We need one compound gear, used six times in a row, to slow a pool cleaner's turbine by roughly 1,000:1 for its steering cam. That makes 360,000 a year.

Three sit on each of two parallel 6.35 steel shafts, 25 apart. Each has 10.5 of shaft to itself, and the two rows are offset by 5.25, so every gear drives the next one across. The gears on a shaft run end to face against each other.

The first is driven by a 12-tooth pinion, module 1, 20°, shift +0.3. The cam's hub slides over the small end of the last one and takes up to 0.42 N·m. The first gear turns at about 190 rpm.

Pool water and fine sand get in, and nobody will grease it.

Six equal stages to 1,000:1 ask for 3.16 each. A 12-tooth pinion at 25 centres leaves 38 teeth for the wheel, and 38/12 = 3.17, so the train comes to 1,008:1.

The wheels of the two rows overlap, so each must be thinner than the 5.25 offset. At 4.5 they pass with 0.75 between them. The pinion runs on to 10.3, which leaves 0.2 of play in each place.

The last gear carries 0.42 / 0.019 = 22 N on 4.5 of face, about 16 MPa at the tooth root with a form factor of 0.3. Moulded acetal takes that and runs on steel without grease. The teeth have no draft, which these short faces allow.

Shallow pockets leave a 2.5 web. The gate sits in a dimple 0.6 deep in the hub's face, because the next gear's end rubs there and a gate mark would catch it. The bore is 6.6 at its waist.

CAD program (build123d, mm):

```python
"""Reduction gear."""

from math import acos, atan2, cos, pi, radians, sin, tan
from build123d import *

WALL = 2.5  # of the mouldings
DRAFT = 0.6  # degrees
LEAD_IN = 0.5  # the chamfer of a bore that a shaft must find
PRESSURE = radians(20)
THIN = 0.1
HUB_PINION = (12, 0.3, 7.2, 5.05)
REDUCTION = (38, -0.3, 19.7, 17.45)
SHAFT_RUN = 6.6
STACK_PITCH = 10.5
STACK_FACE = 4.5
DIMPLE_AT, DIMPLE_R, DIMPLE_DEPTH = 5.7, 1.5, 0.6  # sinks each gear's gate below the face on which its neighbour runs


def corners(points, grow):
    """Each corner (u, v) or (u, v, radius), moved outward by grow: where it starts, its middle, its end, its centre and its turn."""
    flat = [Vector(*p[:2]) for p in points]
    way = 1 if sum(a.cross(b).Z for a, b in zip(flat, flat[1:] + flat[:1])) > 0 else -1
    found = []
    for k, point in enumerate(points):
        come, go = (flat[k] - flat[k - 1]).normalized(), (flat[(k + 1) % len(flat)] - flat[k]).normalized()
        normals = Vector(come.Y + go.Y, -come.X - go.X) * way
        at = flat[k] + normals * (grow / (1 + come.dot(go)))
        turn = atan2(come.cross(go).Z, come.dot(go))
        radius = point[2] + grow * (way if turn > 0 else -way) if len(point) > 2 and point[2] else 0
        if radius <= 0:
            found.append((at, None, at, None, turn))
            continue
        inward, reach = (go - come).normalized(), radius * tan(abs(turn) / 2)
        centre = at + inward * (radius / cos(turn / 2))
        found.append((at - come * reach, centre - inward * radius, at + go * reach, centre, turn))
    return found


def outline(points, grow=0.0, z=0.0):
    """The closed line through those corners."""
    found, up, edges = corners(points, grow), Vector(0, 0, z), []
    for (start, middle, end, _, _), after in zip(found, found[1:] + found[:1]):
        if middle is not None:
            edges.append(Edge.make_three_point_arc(start + up, middle + up, end + up))
        if (after[0] - end).length > 1e-6:
            edges.append(Edge.make_line(end + up, after[0] + up))
    return Wire(edges)


def sketch(points, plane=Plane.XY):
    """That outline as a face on a plane, to extrude."""
    face = Face(outline(points))
    return (face if face.normal_at().Z > 0 else -face).transform_shape(plane.reverse_transform)


def section(points, plane=Plane.XY):
    """Corners given as (radius, height), as a face to revolve about the plane's normal."""
    return sketch(points, Plane.XZ).transform_shape(plane.reverse_transform)


def peg(radius, start, end, at=(0, 0), plane=Plane.XY, angle=0.0):
    """A round, true to size at start, that narrows by angle toward end."""
    base = Plane(plane.from_local_coords((*at, start)), plane.x_dir, plane.z_dir * (1 if end > start else -1))
    if angle:
        return Solid.make_cone(radius, radius - abs(end - start) * tan(radians(angle)), abs(end - start), base)
    return Solid.make_cylinder(radius, abs(end - start), base)


def lead_ins(diameter, low, high):
    return [peg(diameter / 2 + LEAD_IN + 0.2, end - way * 0.2, end + way * (LEAD_IN + 0.3), angle=45) for end, way in ((low, 1), (high, -1))]


def waisted(diameter, low, high):
    """A running bore, which two core pins form from its ends."""
    middle = (low + high) / 2
    return [*(peg(diameter / 2, middle, end, angle=-DRAFT) for end in (low - 1, high + 1)), *lead_ins(diameter, low, high)]


def turned(points, plane=Plane.XY):
    """A section of (radius, height) corners, revolved about the plane's normal."""
    return Solid.revolve(section(points), 360, Axis.Z).transform_shape(plane.reverse_transform)


def polar(radius, angle):
    return radius * cos(angle), radius * sin(angle)


def half_tooth(gear, radius, thin):
    """Half the angle that an involute tooth takes at that radius."""
    pitch, involute = gear[0] / 2, lambda a: tan(a) - a
    return (pi / 2 + 2 * gear[1] * tan(PRESSURE) - thin) / (2 * pitch) + involute(PRESSURE) - involute(acos(min(pitch * cos(PRESSURE) / radius, 1)))


def gear_outline(gear, grow=0.0, z=0.0):
    """Teeth with curved flanks, the first on +x."""
    teeth, tip, root, thin = gear[0], gear[2] + grow, gear[3] + grow, THIN - 2 * grow / cos(PRESSURE)
    flank = [(r, half_tooth(gear, r, thin)) for r in (root, (root + tip) / 2, tip)]
    edges = []
    for k in range(teeth):
        rise, fall, after = ([(*polar(r, 2 * pi * n / teeth + way * a), z) for r, a in flank] for n, way in ((k, -1), (k, 1), (k + 1, -1)))
        edges += [Edge.make_three_point_arc(*rise), Edge.make_line(rise[2], fall[2]), Edge.make_three_point_arc(*fall[::-1]),
            Edge.make_line(fall[0], after[0])]
    return Wire(edges)


def toothed(gear, start, end, grow=0.0, angle=DRAFT):
    """Teeth along z, true to size at start and drafted toward end."""
    if not angle:
        return Solid.extrude(Face(gear_outline(gear, grow, start)), (0, 0, end - start))
    return Solid.make_loft([gear_outline(gear, grow, start), gear_outline(gear, grow - abs(end - start) * tan(radians(angle)), end)], ruled=True)


def gear_coring(inner, outer, low, high):
    """Ring-shaped pockets that leave a web in the middle of a gear."""
    middle = (low + high) / 2
    return [turned([(inner, face), (outer, face), (outer - 0.15, floor), (inner + 0.15, floor)])
        for face, floor in ((low, middle - WALL / 2), (high, middle + WALL / 2))]


with BuildPart() as part:
    add(toothed(REDUCTION, 0, STACK_FACE, angle=0))
    add(gear_coring(HUB_PINION[2] + 0.5, REDUCTION[3] - 2.2, 0, STACK_FACE), mode=Mode.SUBTRACT)
    add(toothed(HUB_PINION, STACK_FACE, STACK_PITCH - 0.2, angle=0))
    add(waisted(SHAFT_RUN, 0, STACK_PITCH - 0.2), mode=Mode.SUBTRACT)
    add(peg(DIMPLE_R, 0, DIMPLE_DEPTH, (DIMPLE_AT, 0), angle=10), mode=Mode.SUBTRACT)

result = part.part
```
